Under a robot's turntable, one part has to hold the drive motor, a slip ring and a home sensor. Positions are from the turntable's axis.

- It hangs on four M3 standoffs: 42 and 68 behind, 27 to each side.
- Motor: 0.16 kg, 0.7 N m, mounted from below. Shaft 50 behind; M3 threads 42 and 75 behind, 9 to each side.
- On the shaft is a pinion with a 16 mm hub that starts 1.5 mm above the gearbox's face.
- Slip ring: on the axis, body 12.4 mm, with a flange on top that has three M2 screws on an 18 mm circle.
- Sensor: M8 barrel, 25 behind and 17.5 right, held by a nut of 13 mm across flats on each side.
- It sits in the robot's nose, where weight should be low. One a year.

All three units mount square to one plane, so this is a flat piece of 3 mm 6061, laser-cut, drilled and tumbled.

The outline follows the load. A block 66 mm wide spans the four standoffs and the motor, and a narrow arm, 26 mm wide, reaches forward to the slip ring, which weighs little. The standoffs lie 30 mm from their common centre. At the motor's 0.7 N m the pinion, 12.5 mm in pitch radius, is pushed with 56 N along the turntable gear's rim and 20 N away from it, 60 N in all, at a point 17.5 mm ahead of that centre. If the plate took all of this, each standoff would bear a quarter of the push, 15 N, and 8 N from its turning moment: 23 N at most, which is little for M3.

The pinion's hub starts inside the plate's thickness, so its hole is 18 mm, 1 mm clear all round. That leaves 1.3 mm to the nearest motor screws.

The slip ring drops into a 12.7 mm hole. Its three M2 threads are tapped in the plate, which saves nuts underneath.

The edge passes 8.8 mm from the sensor's centre, so its nuts bear fully. The sensor's height is set by those nuts.

The model, in OpenSCAD:

```openscad
// Motor plate. Origin on the turntable's axis.

$fn = 96;
eps = 0.01;

PLATE = 3;
CLEAR_3 = 3.4;
TABLE_MODULE = 1;
TABLE_TEETH = 75;
TABLE_PINION_TEETH = 25;
HANGERS = [for (x = [42, 68], y = [-27, 27]) [x, y]];
HOME_R = 30.5;
HOME_ANGLE = 35;
SLIP_RING_D = 12.4;
SLIP_RING_PCD = 18;
TABLE_MOTOR_HOLES = [[-25, 8], 9];  // along, across

function polar(r, angle) = r * [cos(angle), sin(angle)];

function ring(pcd, count = 4, first = 45) =
    [for (k = [0 : count - 1]) polar(pcd / 2, first + 360 * k / count)];

TABLE_CENTRES = TABLE_MODULE * (TABLE_TEETH + TABLE_PINION_TEETH) / 2;
HOME_AT = polar(HOME_R, HOME_ANGLE);

TABLE_MOTOR_SCREWS = [
    for (x = TABLE_MOTOR_HOLES[0], s = [-1, 1])
        [TABLE_CENTRES - x, s * TABLE_MOTOR_HOLES[1]]
];

function xy(p) = [p[0], p[1]];
function unit(v) = v / norm(v);

// The arc of radius r that rounds corner p between its neighbours a and b.
function corner(a, p, b, r) =
    let (
        u = unit(a - p),
        v = unit(b - p),
        half = acos(u * v) / 2,
        centre = p + unit(u + v) * r / sin(half),
        start = p + u * r / tan(half) - centre,
        turn = u[0] * v[1] - u[1] * v[0] < 0 ? 1 : -1,
        sweep = turn * (180 - 2 * half),
        steps = ceil($fn * abs(sweep) / 360)
    )
    [for (i = [0 : steps]) centre + polar(r, atan2(start[1], start[0]) + sweep * i / steps)];

// A polygon; the third number rounds that corner.
module outline(points) {
    n = len(points);
    polygon([
        for (i = [0 : n - 1])
            each corner(xy(points[(i + n - 1) % n]), xy(points[i]), xy(points[(i + 1) % n]), points[i][2])
    ]);
}

module holes(d, points) {
    for (p = points)
        translate([p[0], p[1], -eps])
            cylinder(d = d, h = PLATE + 2 * eps);
}

difference() {
    linear_extrude(PLATE)
        outline([
            [34, -33, 5], [81, -33, 5], [81, 33, 5], [24, 33, 8],
            [12, 13, 6], [-13, 13, 12], [-13, -13, 12], [34, -13, 6]
        ]);
    holes(SLIP_RING_D + 0.3, [[0, 0]]);
    holes(2, ring(SLIP_RING_PCD, 3, 0));
    holes(18, [[TABLE_CENTRES, 0]]);
    holes(CLEAR_3, concat(TABLE_MOTOR_SCREWS, HANGERS));
    holes(8.3, [HOME_AT]);  // M8 barrel
}
```
